The chain case at the lower end of a solar cleaning robot needs a bottom. Modules pass close beneath it, and a guide roller hangs from it. Distances are from the inboard face of the end panel, outward, and from the case's middle.

- The end panel fills 0 to 8 mm and the outer rim begins at 68 mm. The hood's lower edges are at ±150 mm.
- Roller bracket: two M6 screws at ±14, 60 mm out. The roller can push with 200 N, 39 mm below the underside.
- Magnetic switch: two M4 studs at -99 and -79, 62 mm out.
- Modules lie below out to 52.5 mm. Within ±98 mm their corners can rise 5.5 mm above the underside.
- The table tilts outward and down. Any water must leave through a flush M10 × 1 drain that no module can touch.
- IP65; 200 a year.

Two demands pull against each other: thick metal for the roller's threads, and room for module corners. I take 8 mm 5052 plate, 297 × 60, which closes the case between panel and rim and welds to them. Then I mill the underside away by 6 mm only where modules can reach.

The relief spans ±115 mm and runs out to 54 mm, so a corner that rises by 5.5 mm still has 0.5 mm of air. It stops 3 mm short of the M6 threads, which keep the full 8 mm. In the 2 mm that is left elsewhere they would have two turns.

The drain goes at +132, 60 mm out: close to the lowest edge, in full thickness and beyond the modules. Threads, stud holes and relief are all machined after welding, so distortion doesn't shift them. The floor is powder coated with its box.

CAD program (build123d, mm):

```python
"""Near floor. y = 0 is the inboard face of the end panel, and outward is -y; the underside is at z = 5."""

from build123d import *

SIDES = (-1, 1)
SHEET = 2
PLATE = 8
GASKET_GAP = 4
CLEAR = {3: 3.4, 4: 4.5, 5: 5.5, 6: 6.6, 8: 9, 10: 10.5, 12: 12.5, 16: 16.5, 22: 22.5}
BOX_LOW = 5
NEAR_DEPTH = 82
RIM_SETBACK = SHEET + GASKET_GAP
FLOOR_HALF = 148.5
NEAR_DRAIN = (132, -60)
BOX_DRAIN_D = 10
UNDERCUT_HALF = 115
UNDERCUT_H = 6
UNDERCUT_R = 9
NEAR_UNDERCUT_Y = -54
BRACKET_SCREWS = [(s * 14, -60) for s in SIDES]
DOCK_X = -89
DOCK_Y = -62
DOCK_STUDS = [(DOCK_X + s * 10, DOCK_Y) for s in SIDES]


def level(z):
    return Plane.XY.offset(z)


def outline(points):
    """A polygon; a third number rounds that corner."""
    if sum(a[0] * b[1] - a[1] * b[0] for a, b in zip(points, points[1:] + points[:1])) < 0:
        points = points[::-1]
    with BuildSketch() as shape:
        Polygon(*[p[:2] for p in points], align=None)
        for x, y, radius in (p for p in points if len(p) == 3):
            fillet(shape.vertices().sort_by_distance((x, y, 0))[0], radius)
    return shape.sketch


def span(u, v, radius=0):
    """The rectangle between two pairs of coordinates."""
    return outline([(a, b, radius) if radius else (a, b) for a, b in ((u[0], v[0]), (u[1], v[0]), (u[1], v[1]), (u[0], v[1]))])


def both_sides(points):
    """A half outline on +x, completed by its mirror image."""
    return outline(points + [(-p[0], *p[1:]) for p in reversed(points)])


def holes(places, d):
    with BuildSketch() as pattern:
        with Locations(*places):
            Circle(d / 2)
    return pattern.sketch


def floor_shape(depth):
    return span((-FLOOR_HALF, FLOOR_HALF), (RIM_SETBACK + PLATE - depth, -PLATE))


def undercut(y):
    return level(BOX_LOW) * both_sides([(UNDERCUT_HALF, 0), (UNDERCUT_HALF, y, UNDERCUT_R)])


with BuildPart() as piece:
    with BuildSketch(level(BOX_LOW)):
        add(floor_shape(NEAR_DEPTH))
        add(holes(BRACKET_SCREWS, 6), mode=Mode.SUBTRACT)
        add(holes([NEAR_DRAIN], BOX_DRAIN_D), mode=Mode.SUBTRACT)
        add(holes(DOCK_STUDS, CLEAR[4]), mode=Mode.SUBTRACT)
    extrude(amount=PLATE)
    extrude(undercut(NEAR_UNDERCUT_Y), UNDERCUT_H, mode=Mode.SUBTRACT)

result = piece.part
```
